Two thin shells, the front one of polycarbonate and the rear one of ABS, form a robot's head and meet on a flat plane, each stopping 0.2 mm short of it. The front shell has two M4 threaded inserts, 8 mm long, which sit flush in that plane 104 mm to each side of the middle. Screws come from behind, through 8 mm holes in the rear shell. I need the part that carries each screw's pull into the rear shell.

Measured square to the plane, the rear shell's inside is 75 mm away at 96 mm from the middle, 72 mm at 104 and 69 mm at 112.

If a visitor grips the front shell while the head turns, the drive's 5 N·m puts 24 N sideways on each of the two points. 200 a year, indoors.

The screw's head can't bear on a curved 3 mm shell 72 mm from the thread. A post bonded to the rear shell brings a solid seat up to the parting plane. Its flat end lies exactly in the plane, so the two sides clamp on it and not on the shells' edges.

The post is 16 mm thick. A 4.5 mm hole runs through the first 5 mm, and an 8 mm bore behind it passes the screw's head and key. A 12 mm screw then enters the insert by 7 of its 8 mm.

The far end follows the shell's curve, less 0.15 mm for glue. That shape, at 200 a year, suits printing. ABS bonds well to the ABS shell, and the post prints standing on its flat end without support. Layers are weakest in bending, but 24 N × 72 mm on this tube gives under 5 MPa.

The part in build123d (millimetres):

```python
"""Shell pillar."""

import math
from functools import cache
from build123d import *

def sin(angle):
    return math.sin(math.radians(angle))


def cos(angle):
    return math.cos(math.radians(angle))


WALL = 3  # of both shells
HEAD_R = 90
HEAD_ARCS = [(400, 13), (130, 27), (68, 46)]  # radius and angle, from the crown toward an ear
CLEAR = {2: 2.4, 2.5: 2.9, 3: 3.4, 4: 4.5, 5: 5.5, 6: 6.6}
PILLAR_X, PILLAR_D, PILLAR_BORE, PILLAR_GRIP = 104, 16, 8, 5  # two screws from behind hold the front shell
LOW, HIGH = (Align.CENTER, Align.CENTER, Align.MIN), (Align.CENTER, Align.CENTER, Align.MAX)


def both_sides(half):
    """A closed outline from its half at +x."""
    return [*half, *((-x, *rest) for x, *rest in reversed(half))]


def drill(places, d, depth):
    """Holes down the z of each place, in the part being built."""
    with Locations(*places):
        Cylinder(d / 2, depth, align=HIGH, mode=Mode.SUBTRACT)


@cache
def head_body(wall=0):
    """Round about x, the tilt axis."""
    with BuildPart() as body:
        with BuildSketch():
            with BuildLine():
                at, heading = Vector(0, HEAD_R - wall), Vector(1, 0)
                radius, angle = HEAD_ARCS[0]
                end = at + Vector(sin(angle), cos(angle) - 1) * (radius - wall)
                arc = ThreePointArc((-end.X, end.Y), at, end)
                for radius, angle in HEAD_ARCS[1:]:
                    arc = JernArc(arc @ 1, arc % 1, radius - wall, -angle)
                    mirror(arc, Plane.YZ)
                tip = arc @ 1
                Polyline(*both_sides([(tip.X, tip.Y), (tip.X, 0)]))
            make_face()
        revolve(axis=Axis.X)
    return body.part


def pillar(*bores):
    """From the head's seam to its wall; each bore is diameter, from, to."""
    with BuildPart() as post:
        with Locations((PILLAR_X, 0)):
            Cylinder(PILLAR_D / 2, HEAD_R, align=LOW)
        add(head_body(WALL + 0.15), mode=Mode.INTERSECT)
        for d, low, high in bores:
            drill([Pos(PILLAR_X, 0, high)], d, high - low)
    return post.part


result = pillar((CLEAR[4], 0, PILLAR_GRIP), (PILLAR_BORE, PILLAR_GRIP, HEAD_R))
```
